A drone's hollow arm is clamped between two plates at its root, and we need something inside that takes the screws and stops the arm from being crushed. Datum: the hull's centre, X along the arm. The arm's inner faces are 28 mm apart. M3 screws enter from above and below at X = 84 and X = 130, and reach 6 mm past those faces. Each face has two ribs, 3 mm high, from X = 88.5 to 125.5, with a 3 mm gap between them on the centreline, to hold the piece during assembly. Supply leads, 2.8 mm thick, run 9.5 mm to either side of the centreline. In a hard landing the leg and the arm together pull up to 800 N on the lower screw at X = 84. We build 2,400 arms a year.

Four threads in two lines and a fixed height suggest a constant section, cut to length. I use 6063-T6 bar with the section already in it, sawn to 28 mm, then drilled and tapped from both ends.

The section is two 8 mm round posts, 46 mm apart, joined by a 2.5 mm web. The posts' ends back the arm's walls right under the screws. Round an M3 thread each keeps about 43 mm² of metal, so 800 N is 19 MPa. The web drops between the ribs with 0.25 mm to spare on each side and keeps both posts upright and in pitch while the arm is closed. With posts only 4 mm from the centreline, the leads at 9.5 mm pass freely.

The threads are 8 mm deep for 6 mm of screw, in 11 mm holes, so no screw bottoms before it clamps. Fillets of 1 mm join web and posts.

The model, in build123d:

```python
"""Root block. The origin is its middle: X = 107 from the hull's centre, halfway between the arm's inner faces."""

from build123d import *

PLATE_GAP = 32
ROOT_BOLT_XS = (84, 130)
WALL = 2
BLOCK_POST_D, BLOCK_WEB, BLOCK_FILLET = 8, 2.5, 1
BLOCK_H, BLOCK_THREAD, BLOCK_DRILL = PLATE_GAP - 2 * WALL, 8, 11
BLOCK_SPAN = ROOT_BOLT_XS[1] - ROOT_BOLT_XS[0]


def block_plan():
    with BuildSketch() as plan:
        Rectangle(BLOCK_SPAN, BLOCK_WEB)
        with GridLocations(BLOCK_SPAN, 0, 2, 1):
            Circle(BLOCK_POST_D / 2)
        fillet([v for v in plan.vertices() if abs(v.Y) > 1], BLOCK_FILLET)
    return plan.sketch


with BuildPart() as block:
    extrude(block_plan(), BLOCK_H / 2, both=True)
    for end in (Plane.XY, -Plane.XY):
        with Locations(end.offset(BLOCK_H / 2)), GridLocations(BLOCK_SPAN, 0, 2, 1):
            CounterBoreHole(2.5 / 2, 3 / 2, BLOCK_THREAD, BLOCK_DRILL)

result = block.part
```
